Design the top cover of a robot's base, which also holds the operator's buttons. Sizes in mm; origin on the robot's upright axis at bench level, x to the rear.

- A steel plate lies beneath, its top at z = 117. It has M3 threads at (-70, ±100), and at (80, ±43) holes that pass M3 screws from below.
- The robot's column, Ø117 at its foot, stands on that plate and passes through the cover.
- Emergency stop at (70.5, 68): M16 thread, 46 mm legend plate, 19 mm nut. Its switch reaches down through a Ø28 hole in the steel plate. People strike it hard.
- Two M12 push buttons with 15 mm heads, facing the user at 45°.
- The rim rests on a trim's ledge, within a rounded outline from x = -140 to 120 and 217 wide, 3.05 below the top surface. That surface is level at z = 128 back from x = -65, and ahead of it bends over R62 into a 45° slope.
- 150 a year, indoors.

People strike the stop button, so its force should go straight into the steel plate and not bend a thin cover. A ring of 36 mm bore and 41 mm outside therefore stands on the plate round the switch, with room inside for the nut. A second ring, 2.5 mm thick, does the same round the column and leaves 0.3 mm to its foot.

I print the cover in PA12 powder and paint it. The 3 mm skin, rings and pillars come out as one piece, with no draft or tooling.

The two front pillars take M3 screws from above, with their heads in shallow recesses. The two rear ones have 4 mm bores for melted-in threaded inserts and are screwed from below, so only two heads show. The push buttons sit 19.8 mm apart on the slope, which leaves 4.8 mm between their heads.

CAD program (CadQuery, mm):

```python
"""Deck."""

import math
import cadquery as cq

DECK_Z, J1_Z = 128, 213
RING_GAP = 0.5
SEAM_GAP = 0.3
COLUMN = [(58.5, 132), (51.5, 139.5), (47, 150), (44.5, 163), (43.3, 182), (43, J1_Z - RING_GAP)]  # radius, z
BASE_X, FOOT_H, PLINTH_T = -6.5, 2, 5
FLOOR_Z = FOOT_H + PLINTH_T
BASE_ROWS = [(FLOOR_Z, 134, 116), (35, 139.5, 121), (70, 142, 123), (100, 139.5, 121), (DECK_Z, 133, 115)]  # z, half length, half width
BASE_FULL = 4  # 2 would be an ellipse in plan
SLOPE, SLOPE_R, SLOPE_X = 45, 62, -65
BAND_W, BAND_H, DECK_T = 8, 6.3, 3
STOP_AT, BUTTONS = (70.5, 68), [(-128, -45), (-114, -45)]
DECK_SCREWS = [(-70, -100), (-70, 100)]
TOP_Z = 117
DECK_STUDS = [(80, -43), (80, 43)]
CLEAR = {2: 2.4, 2.5: 2.9, 3: 3.4, 4: 4.5, 5: 5.5, 6: 6.6}


def curve(points, column=1):
    """The smooth curve through a few (x, y, ...) rows."""
    xs = [p[0] for p in points]
    terms = [(p[column] / math.prod(p[0] - x for x in xs if x != p[0]), [x for x in xs if x != p[0]]) for p in points]
    return lambda at: sum(weight * math.prod(at - x for x in others) for weight, others in terms)


def plan_point(turn, half_length, half_width):
    c, s = math.cos(turn), math.sin(turn)
    k = (abs(c) ** BASE_FULL + abs(s) ** BASE_FULL) ** (-1 / BASE_FULL)
    return BASE_X + half_length * k * c, half_width * k * s


def deck_height(x, drop=0.0):
    """Height of the deck's top at x, or of the surface that lies drop beneath it."""
    r, lean = SLOPE_R - drop, math.radians(SLOPE)
    run = max(SLOPE_X - x, 0)
    bend = min(run, r * math.sin(lean))
    return DECK_Z - SLOPE_R + math.sqrt(r * r - bend * bend) - (run - bend) * math.tan(lean)


def deck_line(drop=0.0):
    """Points (x, z) along the deck's top, or drop beneath it: flat, start, middle and end of the bend, slope."""
    foot = SLOPE_X - (SLOPE_R - drop) * math.sin(math.radians(SLOPE))
    return [(x, deck_height(x, drop)) for x in (170, SLOPE_X, (SLOPE_X + foot) / 2, foot, -170)]


def rim_points(inset, points=96):
    """The line that runs round the deck in plan, inset from the top edge of the base's walls."""
    long, wide, line = curve(BASE_ROWS, 1), curve(BASE_ROWS, 2), []
    for k in range(points):
        z = DECK_Z
        for _ in range(12):
            x, y = plan_point(2 * math.pi * k / points, long(z), wide(z))
            z = deck_height(x, BAND_H)
        line.append(plan_point(2 * math.pi * k / points, long(z) - inset, wide(z) - inset))
    return line


foot = 2 * COLUMN[0][0] + 0.6
top, under = deck_line(), deck_line(DECK_T)

# the bent sheet, trimmed to the rim
plan = cq.Workplane("XY").spline(rim_points(BAND_W + SEAM_GAP), periodic=True, makeWire=True).extrude(200)
deck = (
    cq.Workplane("XZ")
    .moveTo(*top[0])
    .lineTo(*top[1])
    .threePointArc(top[2], top[3])
    .lineTo(*top[4])
    .lineTo(*under[4])
    .lineTo(*under[3])
    .threePointArc(under[2], under[1])
    .lineTo(*under[0])
    .close()
    .extrude(150, both=True)
    .intersect(plan)
)

# rests on the top plate
rests = cq.Workplane("XY", origin=(0, 0, TOP_Z))
rest_h = DECK_Z - 1 - TOP_Z
deck = (
    deck.union(rests.circle((foot + 5) / 2).extrude(rest_h))
    .union(cq.Workplane("XY", origin=(*STOP_AT, TOP_Z)).circle(41 / 2).circle(36 / 2).extrude(rest_h))
    .union(cq.Workplane("XY", origin=(0, 0, TOP_Z)).pushPoints(DECK_SCREWS + DECK_STUDS).circle(9 / 2).extrude(rest_h))
)

# column, stop button and screws from above, studs from below
deck = (
    deck.copyWorkplane(cq.Workplane("XY", origin=(0, 0, DECK_Z)))
    .pushPoints([(0, 0)])
    .hole(foot)
    .pushPoints([STOP_AT])
    .hole(16.2)
    .pushPoints(DECK_SCREWS)
    .cboreHole(CLEAR[3], 6.2, 1.2)
    .copyWorkplane(cq.Workplane("XY", origin=(0, 0, TOP_Z)))
    .pushPoints(DECK_STUDS)
    .circle(4 / 2)
    .cutBlind(8)
)

# buttons, square to the slope
lean = math.radians(SLOPE)
for x, y in BUTTONS:
    place = cq.Plane(
        origin=(x, y, deck_height(x)),
        xDir=(math.cos(lean), 0, math.sin(lean)),
        normal=(-math.sin(lean), 0, math.cos(lean)),
    )
    deck = deck.cut(cq.Workplane(place).circle(12.2 / 2).extrude(DECK_T + 0.1, both=True))

result = deck
```
